In an electric linear actuator, a motor rotor must drive a ball screw directly. Measure along the screw from the end face of its bearings' inner ring, 12 bore and 24.4 outside. The screw's journal is 12 mm, with a 4 mm key between 26 and 51 mm, and an M12 thread begins at 61 mm for a nut that clamps everything against the bearing. The rotor is a ring, 26 bore, 33 outside, lying from 11 to 61 mm. A fixed washer of 27 bore surrounds the first 2 mm, and beyond it everything must turn inside a 34 mm bore. Torque peaks at 4 N m and screw pull at 4.5 kN, at up to 1,700 rpm. Two a year.

The hub carries torque to the key and, when the screw is pulled outward, the full 4.5 kN from nut to bearing. C45 steel suits both and turns well.

It is 64 mm long, 3 mm past the start of the thread, so the nut clamps the hub before it runs out of thread. An 18 mm nose presses only on the bearing's inner ring and clears the 27 mm washer. Less the keyway, its section is about 134 mm², so 4.5 kN gives 34 MPa.

The rotor is bonded on a 25.94 mm seat, 0.03 mm clear all round for adhesive, against a 29 mm shoulder that fixes its place. Seat and bore are cut in one chucking, so the rotor runs true. The keyway is broached right through; at 4 N m the key presses at 667 / (25 x 1.8) = 15 MPa.

CAD program (CadQuery, mm):

```python
"""Rotor hub. The bearing's end face is at z = 176, and the brief's distances run from there toward lower z."""

import cadquery as cq

HUB_D = 26
MOTOR_FROM = 115
MOTOR_L = 50
JOURNAL_D = 12
BEARING_FROM = 176
HUB_FROM = 112
KEY_W = 4


def half_section(points):
    """A turned piece's half section through (radius, z) points."""
    return cq.Workplane("XZ").polyline(points).close()


HUB_FIT = HUB_D / 2 - 0.03
HUB_OUTSIDE = [(HUB_FIT - 0.5, HUB_FROM), (HUB_FIT, HUB_FROM + 0.5), (HUB_FIT, MOTOR_FROM + MOTOR_L), (14.5, MOTOR_FROM + MOTOR_L),
               (14.5, MOTOR_FROM + MOTOR_L + 3), (9, MOTOR_FROM + MOTOR_L + 3), (9, BEARING_FROM)]
KEY_TOP = JOURNAL_D / 2 + 1.8  # DIN 6885 keyway

piece = half_section([(JOURNAL_D / 2, HUB_FROM), *HUB_OUTSIDE, (JOURNAL_D / 2, BEARING_FROM)]).revolve(360, (0, 0), (0, 1))
keyway = cq.Workplane("XY").box(KEY_TOP, KEY_W, BEARING_FROM, centered=(False, True, False))

result = piece.cut(keyway)
```
